Between the middle and end knuckles of a gloved finger, 30 mm apart, this link of a passive exoskeleton joins a collar behind to a fingertip shell in front; it must pass over the 19 × 19.2 mm end knuckle, where the glove gives up to 0.6 mm a side, and lie round a bone about 22 × 19 mm. Measured from the finger's middle plane, the collar's lugs fill 11.4 to 14.6 mm and the tip's 9.8 to 12.6 mm, and on each lug's outer face stands a fixed hub, 5.92 mm across and 2.8 long, under a screw head 7 mm across and 0.8 high. The lugs have eyes of 4.55 and 4.4 mm radius with stop shoulders above, to be caught 7° short of straight at 1.3 and 0.7 N m, and lower shoulders that end flexion at 100° and 80°; 800 are needed a year.

Four cheeks turn on the hubs, outside the lugs, and two side plates join them. A bridge over the finger and a narrow strap under it tie the plates together. The opening between them is 18.6 mm high, so the glove gives 0.3 mm a side as the end knuckle passes. I print it in PA12 powder: there is no tool to pay for, and each pair of bores is reamed in line to 6 mm, for 0.08 mm of play.

Each bore is 2.2 mm long on a 2.8 mm hub, so the screw cannot clamp the cheek. At the rear hinge the stop faces meet about 6.6 mm above the axis, so the load is 1,300 / 2 / 6.6 = 98 N a side, or 98 / (5.92 × 2.2) = 7.5 MPa. The screw heads sit in seats 0.7 mm deep.

Inside the cheeks, pockets of 10.8 and 8.4 mm radius let the lugs' roots swing; their ends are the stop faces. The rear pocket runs out in a ramp, so the side plate has no notch where it is pulled hardest. Three triangular vents a side let air reach the glove.

The model, in CadQuery:

```python
"""Finger middle. Two vented side plates with four cheeks, a bridge over the finger and a strap under it."""

import math
import cadquery as cq

LINK = 30  # middle knuckle (PIP) to end knuckle (DIP)
PIP_FLEXION = 100
DIP_FLEXION = 80
PIP_ROOM = 11.4
DIP_ROOM = 9.8
PIP_CHEEK = 6.5
DIP_CHEEK = 5.8
PIP_EYE = 5
DIP_EYE = 4.4
PIP_RELIEF = 10.8
DIP_RELIEF = 8.4
PIP_RAMP = 2.4  # at the middle knuckle the pocket for the lug's root runs out in a ramp, so that the side plate has no notch where it is pulled hardest
PIP_LUG = 3.2
DIP_LUG = 2.8
BEARING = 2.2
GAP = 0.3  # between printed faces that pass; also the cheek's end play, to the lug and to the screw's head
STOP_R = 0.8  # between eye and stop shoulder on the tip's lugs; on the collar's, whose eyes are cut back from PIP_EYE to 4.55, it is 1.5
HEEL = -80  # angle of the lug's lower shoulder, which ends the flexion
BREAK = 0.15
CHEEK_BORE = 6
HEAD_D = 7
HEAD_SINK = 0.7
SEAT_PLAY = 0.25  # round the heads in their printed seats
CHEEK = BEARING + HEAD_SINK
PIP_OUT = PIP_ROOM + PIP_LUG + GAP + CHEEK
DIP_OUT = DIP_ROOM + DIP_LUG + GAP + CHEEK
EDGE_R = 0.3
VENT, VENT_R, VENT_WEB, VENT_SHIFT = 4.3, 0.3, 0.2, (1.9, 3.7)  # side of a triangle, and the radius of its corners; distance between two points before they are rounded; the third one's step from the first
SIDE_VENTS = (15.2, 0.3)
PLATE_BLEND, PLATE_CROWN = 4.5, 45  # a side plate runs out into the oval over this height, and is crowned with this radius
OVER = 25  # half the length of a cut right across a unit
MIDDLE_SKIN = [
    (-8, 13.8, -11, 11, 0, 2.5, PIP_OUT, 5.8),
    (4, 13.8, -11, 11, 0, 2.5, PIP_OUT, 5.8),
    (9, 13.3, -10.5, 11.1, 0, 2.4, 17.4, 4.7),
    (16, 12.7, -9.8, 11.3, 0, 2.4, 15.5, 3.9),
    (21, 12.3, -9.7, 11.3, 0, 2.4, 15.1, 3.8),
    (27, 11.9, -9.7, 11.1, 0, 2.5, DIP_OUT, 5),
    (37, 11.9, -9.7, 11.1, 0, 2.5, DIP_OUT, 5),
]
MIDDLE_ROOM = [
    (-9, PIP_ROOM, -9.8, 9.8, 0, 2.5),
    (2, PIP_ROOM, -9.8, 9.8, 0, 2.5),
    (9, 12.6, -9.3, 9.8, 0, 2.5),
    (16, 12.1, -8.6, 10, 0, 2.5),
    (21, 11.8, -8.5, 10.1, 0, 2.5),
    (28, DIP_ROOM, -8.4, 9.8, 0, 2.6),
    (38, DIP_ROOM, -8.4, 9.8, 0, 2.6),
]
PIP_SCALLOP = [(12.2, 13), (11.3, 10.9), (9.6, 9.4), (6.9, 8.2), (3.5, 7.6), (0, 7.4)]
STRAP_REAR = [(3.4, -6), (6.6, -4.9), (9.4, -4.1), (12.3, -4.4), (14.2, -5.7), (15.4, -7.6), (16.8, -9.1), (17.9, -11)]
DIP_SCALLOP = [(19.3, 13), (19.6, 11), (21.1, 8.8), (24.3, 7.2), (27.3, 6.7), (LINK, 6.5)]
STRAP_FRONT = [(27, -5.4), (24.1, -4.6), (21.9, -4.3), (20.3, -5.2), (19.8, -6.9), (20.2, -8.8), (20.5, -11)]


def polar(r, angle, x=0):
    return x + r * math.cos(math.radians(angle)), r * math.sin(math.radians(angle))


def section(x, half, z0, z1, mid, above, plate, reach, below):
    """The outline across the finger: an oval, with a flat plate raised on each side."""
    fine = []
    for k in range(241):
        t = math.pi * (k / 240 - 0.5)
        n = above if t > 0 else below
        y = half * abs(math.cos(t)) ** (2 / n)
        z = mid + (z1 - mid if t > 0 else z0 - mid) * abs(math.sin(t)) ** (2 / n)
        if plate > half:
            f = min(max((reach + PLATE_BLEND - abs(z)) / PLATE_BLEND, 0), 1)
            y += (plate - z * z / (2 * PLATE_CROWN) - y) * f * f * (3 - 2 * f) * math.tanh(2 * (plate - half))
        fine.append(cq.Vector(x, y, z))
    run = [0]
    for a, b in zip(fine, fine[1:]):
        run.append(run[-1] + (b - a).Length)
    side = []
    for k in range(1, 16):
        s = run[-1] * k / 16
        i = sum(d <= s for d in run) - 1
        side.append(fine[i] + (fine[i + 1] - fine[i]) * ((s - run[i]) / (run[i + 1] - run[i])))
    points = [*side[7:], cq.Vector(x, 0, z1), *(cq.Vector(x, -p.y, p.z) for p in reversed(side)), cq.Vector(x, 0, z0), *side[:7]]
    return cq.Wire.assembleEdges([cq.Edge.makeSpline(points, periodic=True, parameters=list(range(len(points) + 1)))])


def even(rows, count):
    """Rows at even steps, on curves that pass through the given ones and never overshoot them."""
    steps = [math.dist(a[:4], b[:4]) for a, b in zip(rows, rows[1:])]
    rates = [[(v - u) / h for u, v in zip(a, b)] for a, b, h in zip(rows, rows[1:], steps)]
    slopes = [rates[0], *([2 * p * q / (p + q) if p * q > 0 else 0 for p, q in zip(a, b)] for a, b in zip(rates, rates[1:])), rates[-1]]
    out = []
    for i in range(count):
        s, k = i * sum(steps) / (count - 1), 0
        while k < len(steps) - 1 and s > steps[k]:
            s, k = s - steps[k], k + 1
        t, h = s / steps[k], steps[k]
        out.append([(1 + 2 * t) * (1 - t) ** 2 * a + t * (1 - t) ** 2 * h * p + t * t * (3 - 2 * t) * b + t * t * (t - 1) * h * q for a, b, p, q in zip(rows[k], rows[k + 1], slopes[k], slopes[k + 1])])
    return out


def body(rows):
    """A smooth solid along x through the rows."""
    rows = [(*r, *(r[1], 2, r[5])[len(r) - 6:]) for r in rows]
    rows = even(rows, round(sum(math.dist(a[:4], b[:4]) for a, b in zip(rows, rows[1:])) / 2) + 2)
    return cq.Workplane(obj=cq.Solid.makeLoft([section(*r) for r in rows]))


def between(rear, front):
    """All that lies between two rims, seen from the side."""
    return (
        cq.Workplane("XZ")
        .spline(rear)
        .lineTo(*front[-1])
        .spline(front[::-1])
        .close()
        .extrude(OVER, both=True)
    )


def half_shell(skin, room, rear, front):
    """The near half of a segment's wall, between two rounded rims."""
    wall = body(skin).cut(body(room)).intersect(between(rear, front))
    wall = wall.faces("%EXTRUSION").edges().fillet(EDGE_R)
    return wall.intersect(cq.Workplane("XZ").rect(200, 200).extrude(2 * OVER))


def cheek_pockets(room, lug, bearing, relief, eye, flexion, ramp=0):
    """What a hinge takes out of the segment that carries the cheeks; the lugs come from +x."""
    inner = room + lug + GAP
    start, end = HEEL - flexion, 90
    x, z = polar(eye + GAP, start)
    heel = cq.Vector(x, -inner / 2, z)
    pockets = (  # room for the lugs; the sector's two ends are the stop shoulders
        cq.Workplane("XZ")
        .moveTo(x, z)
        .lineTo(*polar(relief, start))
        .threePointArc(polar(relief, (start + end) / 2), polar(relief, end))
        .lineTo(*polar(eye + GAP, end))
        .threePointArc(polar(eye + GAP, (start + end) / 2 + 180), (x, z))
        .close()
        .extrude(inner)
    )
    pockets = pockets.edges("|Y").filter(lambda e: (e.Center() - heel).Length > 0.1).fillet(STOP_R - GAP)
    pockets = pockets.edges(cq.selectors.NearestToPointSelector(heel.toTuple())).fillet(BREAK)
    pockets = pockets.faces("<Y").edges().fillet(GAP)
    if ramp:
        pockets = pockets.cut(
            cq.Workplane("XY")
            .polyline([(relief - ramp - 1, -inner - 1), (relief + 1, -inner - 1), (relief + 1, ramp + 1 - inner)])
            .close()
            .revolve(360, (0, 0, 0), (0, 1, 0))
        )
    # bearing on the hub, with its lead-in, and the seat of the screw's head
    seat, r = inner + bearing, CHEEK_BORE / 2
    bore = (
        cq.Workplane("XY")
        .polyline([(0, -inner), (r, -inner), (r, BREAK - seat), (r + BREAK, -seat), (HEAD_D / 2 + SEAT_PLAY, -seat), (HEAD_D / 2 + SEAT_PLAY, -OVER), (0, -OVER)])
        .close()
        .revolve(360, (0, 0, 0), (0, 1, 0))
    )
    return pockets.union(bore).mirror("XZ", union=True)


def vents():
    """Three triangles: two point to point, and a third beside them."""
    r = VENT / math.sqrt(3)
    x = -r - VENT_WEB / 2
    return (
        cq.Workplane("XZ", origin=(SIDE_VENTS[0], 0, SIDE_VENTS[1]))
        .pushPoints([(x, 0), (x + VENT_SHIFT[0], VENT_SHIFT[1])])
        .polygon(3, 2 * r)
        .transformed(rotate=(0, 0, 180))
        .pushPoints([(x, 0)])
        .polygon(3, 2 * r)
        .extrude(OVER)
        .edges("|Y")
        .fillet(VENT_R)
    )


def round_end(x, r, start, end, steps=8):
    return [polar(r, start + (end - start) * k / steps, x) for k in range(steps + 1)]


middle = half_shell(
    MIDDLE_SKIN,
    MIDDLE_ROOM,
    PIP_SCALLOP + round_end(0, PIP_CHEEK, 120, 270, 7) + STRAP_REAR,
    DIP_SCALLOP + round_end(LINK, DIP_CHEEK, 60, -90, 7) + STRAP_FRONT,
)
pip_pockets = cheek_pockets(PIP_ROOM, PIP_LUG, BEARING, PIP_RELIEF, PIP_EYE, PIP_FLEXION, PIP_RAMP)
dip_pockets = cheek_pockets(DIP_ROOM, DIP_LUG, BEARING, DIP_RELIEF, DIP_EYE, DIP_FLEXION)
middle = (
    middle.cut(pip_pockets.rotate((0, 0, 0), (0, 0, 1), 180))
    .cut(dip_pockets.translate((LINK, 0, 0)))
    .cut(vents())
    .mirror("XZ", union=True)
)

result = middle
```
